An outdoor work light charges through an opening in its 2 mm thick metal back wall, and this part keeps dust and splashes out of it (IP54) between charges. The opening is 13.5 x 7.5 mm with 2.5 mm corners. A 3 mm hole, 14 mm above the opening's centre, is there to keep the part on the lamp. The circuit board is 9 mm behind the wall's inner face. A gloved hand must be able to open it, and it has to swing clear of the plug. The lamp works from -10 to 40 C, and 50,000 are needed a year.

It has to seal, bend at every charge and stay soft in frost, so plug, flap and tether are one compression moulding in silicone.

The plug is 0.3 mm larger than the opening all round and presses on the wall's edge. Behind the wall a sloped lip, 0.6 mm larger than the opening, snaps in and holds it shut. The plug is hollow, with walls of 1.6 mm, so that it can give as the lip passes.

The flap is 1.5 mm thick and overlaps the opening by 2 mm. At its lower edge a thumb tab 8 mm wide slopes away, leaving 2.5 mm under its tip for a gloved finger.

A 6 mm wide tether runs up to the small hole. There a barb 4.2 mm across sits behind the wall. A thin tail is pushed through first and pulls the barb after it; it ends 2.5 mm short of the circuit board.

CAD program (FreeCAD, mm):

```python
"""Port cover."""

import math

import FreeCAD as App
import Part
from FreeCAD import Vector

WALL = 2
PORT_Y = -18
TETHER_Y = -4
PORT_W, PORT_H, PORT_R, TETHER_D, COVER_T = 13.5, 7.5, 2.5, 3, 1.5  # the port passes a USB-C plug's body, 12.35 x 6.5
THUMB_W, THUMB_L, THUMB_RISE, TETHER_TAIL = 8, 6, 2.5, 6.5


def grown(width, height, radius, by, z=0):
    """A rounded rectangle, larger all round."""
    x, y = width / 2 - radius, height / 2 - radius
    corners = [(x, y, 0), (-x, y, 90), (-x, -y, 180), (x, -y, 270)]
    arcs = [
        Part.makeCircle(radius + by, Vector(cx, cy, z), Vector(0, 0, 1), start, start + 90)
        for cx, cy, start in corners
    ]
    edges = []
    for arc, following in zip(arcs, arcs[1:] + arcs[:1]):
        side = Part.makeLine(arc.valueAt(arc.LastParameter), following.valueAt(following.FirstParameter))
        edges += [arc, side]
    return Part.Wire(edges)


reach = TETHER_Y - PORT_Y

cover = Part.Face(grown(PORT_W, PORT_H, PORT_R, 2)).extrude(Vector(0, 0, -COVER_T))
tether = Part.makeBox(6, reach, COVER_T, Vector(-3, 0, -COVER_T)).fuse(
    Part.makeCylinder(3, COVER_T, Vector(0, reach, -COVER_T))
)
# the thumb tab stands off the wall
root_y = -PORT_H / 2 - 2
tip_y = root_y - THUMB_L
thumb = Part.Face(Part.makePolygon([
    Vector(-THUMB_W / 2, root_y, 0),
    Vector(-THUMB_W / 2, tip_y, -THUMB_RISE),
    Vector(-THUMB_W / 2, tip_y, -THUMB_RISE - COVER_T),
    Vector(-THUMB_W / 2, root_y, -COVER_T),
    Vector(-THUMB_W / 2, root_y, 0),
])).extrude(Vector(THUMB_W, 0, 0))
tip_edges = [
    e for e in thumb.Edges
    if e.BoundBox.YMax < tip_y + 0.1 and e.BoundBox.XLength < 0.1
]
thumb = thumb.makeFillet(2, tip_edges)

plug = Part.Face(grown(PORT_W, PORT_H, PORT_R, 0.3)).extrude(Vector(0, 0, WALL))
# lip behind the wall
lip = Part.makeLoft([
    grown(PORT_W, PORT_H, PORT_R, 0.6, WALL),
    grown(PORT_W, PORT_H, PORT_R, 0.6 - math.tan(math.radians(40)), WALL + 1),
], True, True)
hollow = Part.Face(grown(PORT_W, PORT_H, PORT_R, -1.3)).extrude(Vector(0, 0, 2 * WALL))
cover = cover.fuse(tether).fuse(thumb).fuse(plug).fuse(lip).cut(hollow)

# barb, and the tail that pulls it through
profile = [
    (0, 0),
    (TETHER_D / 2 + 0.15, 0),
    (TETHER_D / 2 + 0.15, WALL),
    (TETHER_D / 2 + 0.6, WALL),
    (1, WALL + 2),
    (1, WALL + TETHER_TAIL),
    (0, WALL + TETHER_TAIL),
    (0, 0),
]
barb = Part.Face(Part.makePolygon([Vector(r, reach, z) for r, z in profile])).revolve(
    Vector(0, reach, 0), Vector(0, 0, 1), 360
)

result = cover.fuse(barb).removeSplitter()
Part.show(result)
```
